To part sheets that cling together, a loader blows air at one corner of the pack through an M12 x 1 nozzle that points down and is turned to aim it. Design its holder, which is welded to the closed end of a beam, 70 mm wide and 50 mm high. The nozzle's axis is 18 mm beyond that end and 18 mm in from the beam's inner side, and the holder's underside is 10 mm below the beam's top. Nothing may stick out past the inner side, where sheets pass. A lock nut, 18 mm across flats, sits on top. The only loads are a light hose and the fitter's spanner. Forty a year.

With so little load, the thread and the spanner decide the size. A 6 mm plate gives six full turns of M12 x 1, enough to hold the aim once the nut is tight.

The tab is a plain rectangle, laser-cut from S235, 36 mm wide and 34 mm long. The width is twice the 18 mm from the nozzle to the beam's inner side, so the tab ends flush there and no sheet can catch on it. Beyond the nozzle's axis 16 mm remain, more than the lock nut needs.

It is welded along its 36 mm edge to the beam's end. The hole is drilled and tapped rather than laser-cut, for a clean fine thread, and is masked during painting.

CAD program (OpenSCAD, mm):

```openscad
// Nozzle tab.

$fn = 96;
eps = 0.01;

TAB = 6;
TAB_HOLE = 18;

// Holes through a plate.
module through(t, d, centres) {
    for (c = centres)
        translate([c[0], c[1], -eps])
            cylinder(d = d, h = t + 2 * eps);
}

reach = TAB_HOLE;
width = 36;

difference() {
    translate([0, -width / 2, 0])
        cube([reach + 16, width, TAB]);
    through(TAB, 12, [[reach, 0]]);
}
```
